- Anchors a knob actuator to a potentiometer's bush; the actuator's body plugs on by hand.
- Datum: top face of the potentiometer's own nut; shaft axis.
- Bush: M7 x 0.75, standing 1 to 4.5 mm. A bought steel nut grips it: hexagon 10 across flats, 2 thick, with a collar of 8.2 x 1.7.
- A 15 mm coupler turns on the axis from 4.9 upward.
- The body's two stubs, 17.5 wide, end at 29.4, 11 to 15 off the axis.
- From each stub a tongue reaches 12 toward the datum: neck 7.5 wide, root flared by 0.4, dovetail head 12 wide with 25 degree flanks from 11.8, back at 13.7. A ridge 3 wide and 0.4 high sits 2 from the stub.
- Loads: 30 N sideways, 59.4 from the datum; 100 N push; 70 N pull, from a hand that takes the body off and leaves the bracket on the bush; 0.18 N m about the axis.
- Indoors, to 50 °C; 400 a year.

A knock of 30 N at 59.4 mm brings 1.8 N m to the bush, so the base decides the design. I print a U in solid PETG with its base down. The base then bends along its layers, and the pocket and grooves need no support. It is 3.8 mm thick, and about 30 mm³ of section modulus is left at the nut's pocket. Half the moment on each side gives 890 / 30 = 30 MPa.

The nut presses in from inside the U, into a hexagon 0.1 mm tight. Its shoulder clamps the 1.8 mm floor beneath, so a pull bears on steel and not on the press fit.

The legs are 4 mm thick and leave a 22 mm window for the coupler. Their grooves clear the dovetails' backs by 0.1 mm and leave a 1.2 mm back wall. They run 14 mm deep, 2 mm past the tongues, so the seams close first. The flanks have more room, which lets each leg spring over the ridge. The two ridges let go at about 10 N, or up to 60 N where the grooves print tight. So the body comes off by hand, but a sideways knock from about 10 N at its far end can also open the seams, and the body must then be pushed home again. The mouths are relieved at the sides, so a side load bears deeper in.

The model, in CadQuery:

```python
"""Bracket."""

import math
import cadquery as cq

THICK = 17.5
FRAME_WIDTH = 30
EDGE_R = 1
LEAD_IN = 0.4
LEG_THICK = 4
WINDOW_WIDTH = FRAME_WIDTH - 2 * LEG_THICK
TONGUE_WIDTH = 7.5
TONGUE_SUNK, TONGUE_PLAY, TONGUE_ROOT = 2.7, 0.1, 0.4
DOVETAIL_WIDTH = 12
DOVETAIL_NECK = 0.6
DOVETAIL_ANGLE = 25
NECK_PLAY, MOUTH_LENGTH, MOUTH_RELIEF = 0.2, 2.4, 0.2  # a side load bears on the dovetail's head, clear of the groove's mouth
DETENT_AT, DETENT_HEIGHT, DETENT_LAND, DETENT_RAMP, DETENT_WIDTH = 2, 0.4, 0.4, 30, 3
BRACKET_HEIGHT = 29.4
BASE_THICK = 3.8
OUTER_CORNER, OUTER_BLEND = 3, 4
INNER_CORNER, INNER_BLEND = 2.4, 3
GROOVE_LENGTH = 14
NUT_FLOOR = 1.8  # clamped between the nut's shoulder and the potentiometer's own nut
NUT_GRIP, NUT_COLLAR_PLAY, NUT_LEAD_IN = 0.1, 0.2, 0.3  # tight across the flats, and free round the collar
NUT_FLATS = 10
NUT_COLLAR_D = 8.2
TONGUE_OUTER = WINDOW_WIDTH / 2 + TONGUE_SUNK


def dovetail_outline(grow, relief, give):
    """Section of a tongue's dovetail in the XY plane, from its neck outward; grow moves every face out, relief only its sides, and give sets its flanks back."""
    slope = math.radians(DOVETAIL_ANGLE)
    neck, head = TONGUE_WIDTH / 2 + grow, DOVETAIL_WIDTH / 2 + grow + relief
    start = WINDOW_WIDTH / 2 + DOVETAIL_NECK + give - grow / math.cos(slope) + grow * math.tan(slope)
    half = [(neck, start), (head, start + (head - neck) * math.tan(slope)), (head, TONGUE_OUTER + grow)]
    return half + [(-x, y) for x, y in reversed(half)]


def dovetails(*stations, give=0.0):
    """Both dovetails, through stations of (z, grow, relief)."""
    sections = [
        cq.Wire.makePolygon([cq.Vector(x, y, z) for x, y in dovetail_outline(grow, relief, give)], close=True)
        for z, grow, relief in stations
    ]
    return cq.Workplane(obj=cq.Solid.makeLoft(sections, True)).mirror("XZ", union=True)


def detent_outline(at, land):
    """Section of the ridge on a tongue, or of its notch, in the YZ plane."""
    foot = land / 2 + DETENT_HEIGHT / math.tan(math.radians(DETENT_RAMP))
    crest = TONGUE_OUTER + DETENT_HEIGHT
    return [(TONGUE_OUTER, at - foot), (crest, at - land / 2), (crest, at + land / 2), (TONGUE_OUTER, at + foot)]


outer, inner = FRAME_WIDTH / 2, WINDOW_WIDTH / 2
half = [(outer - OUTER_CORNER, 0), (outer, OUTER_CORNER), (outer, BRACKET_HEIGHT), (inner, BRACKET_HEIGHT),
        (inner, BASE_THICK + INNER_CORNER), (inner - INNER_CORNER, BASE_THICK)]
bracket = (
    cq.Workplane("YZ")
    .polyline(half + [(-y, z) for y, z in reversed(half)])
    .close()
    .extrude(THICK / 2, both=True)
)
inner_corners = cq.selectors.BoxSelector((-1, -outer, BASE_THICK - 0.1), (1, outer, BASE_THICK + INNER_CORNER + 0.1))
bracket = bracket.edges("|X").edges(inner_corners).fillet(INNER_BLEND)
bracket = bracket.edges("|X").edges(">>Z[1]").fillet(OUTER_BLEND)
bracket = bracket.edges("|X").edges("<Z").fillet(2 * EDGE_R)
bracket = bracket.edges("not (|X or >Z)").fillet(EDGE_R)

# Grooves for the box's tongues, undercut for their dovetails, with mouths that are flared and relieved at the sides
bottom, flare = BRACKET_HEIGHT - GROOVE_LENGTH, BRACKET_HEIGHT - TONGUE_ROOT
bracket = bracket.cut(
    cq.Workplane("XY", origin=(0, 0, bottom))
    .box(TONGUE_WIDTH + 2 * NECK_PLAY, 2 * TONGUE_OUTER, GROOVE_LENGTH, centered=(True, True, False))
)
bracket = bracket.cut(
    cq.Workplane("XY", origin=(0, 0, flare))
    .rect(TONGUE_WIDTH + 2 * NECK_PLAY, 2 * (inner + DOVETAIL_NECK))
    .extrude(TONGUE_ROOT, taper=-45)
)
bracket = bracket.cut(
    dovetails((bottom, TONGUE_PLAY, 0), (BRACKET_HEIGHT - MOUTH_LENGTH, TONGUE_PLAY, 0), (flare, TONGUE_PLAY, MOUTH_RELIEF),
              (BRACKET_HEIGHT, TONGUE_PLAY + TONGUE_ROOT, MOUTH_RELIEF))
)

# Notches for the tongues' ridges
bracket = bracket.cut(
    cq.Workplane("YZ")
    .polyline(detent_outline(BRACKET_HEIGHT - DETENT_AT - DETENT_LAND / 2, 2 * DETENT_LAND))
    .close()
    .extrude(DETENT_WIDTH / 2 + LEAD_IN, both=True)
    .mirror("XZ", union=True)
)

# The M7 nut is pressed in from the window, keyed by its flats, and its shoulder holds the floor under it down
bracket = bracket.cut(
    cq.Workplane("XY", origin=(0, 0, NUT_FLOOR))
    .polygon(6, (NUT_FLATS - NUT_GRIP) / math.cos(math.pi / 6))
    .extrude(BASE_THICK - NUT_FLOOR)
)
nut_rim = cq.selectors.BoxSelector((-NUT_FLATS / 2, -NUT_FLATS / 2, BASE_THICK - 0.1), (NUT_FLATS / 2, NUT_FLATS / 2, BASE_THICK + 0.1))
bracket = bracket.edges(nut_rim).chamfer(NUT_LEAD_IN)
bracket = bracket.cut(cq.Workplane("XY").circle((NUT_COLLAR_D + NUT_COLLAR_PLAY) / 2).extrude(NUT_FLOOR))

result = bracket
```
